When an ink drum is lifted off its seat, its steel clamp ring can swing against the filter post next to it. The post is a stainless tube, 60 mm outside with a 2 mm wall, and a dent there would lean the filter above. Protect it.

Heights are from the floor. With the drum on its seat the clamp ring lies at 949 to 967 mm, and lugs 6 mm high keep the drum from swinging until it is above them. On the lifter the ring passes the post at about 955 to 1,025 mm. Hanging straight, the ring's edge comes within 43 mm of the post's axis, and it must pass without rubbing. A full drum weighs 90 kg and moves at walking pace at most.

The part goes on over the tube's upper end before the filter is fitted, and it stays for good. Ink runs down the post and is wiped off. There are two posts in each machine, 80 pieces a year.

The tube's 2 mm wall is the weak point, so I put thick metal round it over the whole height where the ring can strike: a sleeve 90 mm high, from 940 to 1,030 mm. It is 304 like the post, turned from hollow bar and welded on, so no ink collects in a loose joint.

The drum sets the lower end. It can swing once it is 6 mm up, with the ring at 955 to 973 mm. A sleeve that started above that, at 974 mm, would leave 19 mm of bare tube for the ring to dent, and the ring could then catch under the sleeve's lower edge as it rises. So the sleeve starts at 940 mm, 9 mm below the ring of a seated drum.

The drum limits the outside. Its ring comes to 43 mm from the axis. At 78 mm diameter the sleeve reaches 39 mm and leaves 4 mm to pass; anything over 86 mm would jam the drum.

The bore is 60.4 mm and slides over the tube. That leaves 8.8 mm of wall over the lower 68 mm, where a rising ring arrives first. Above, a cone narrows it to 70 mm, still 4.8 mm thick. The outer edges have 1 mm chamfers.

CAD program (CadQuery, mm):

```python
"""Post sleeve. z runs up the post from the sleeve's lower end, not from the floor."""

import cadquery as cq

POST_D = 60
SLEEVE_D = 78

bore, r = POST_D / 2 + 0.2, SLEEVE_D / 2

# Corners (r, z), revolved about z
result = (
    cq.Workplane("XZ")
    .polyline([(bore, 0), (r - 1, 0), (r, 1), (r, 68), (r - 4, 78), (r - 4, 89), (r - 5, 90), (bore, 90)])
    .close()
    .revolve(360, (0, 0, 0), (0, 1, 0))
)
```
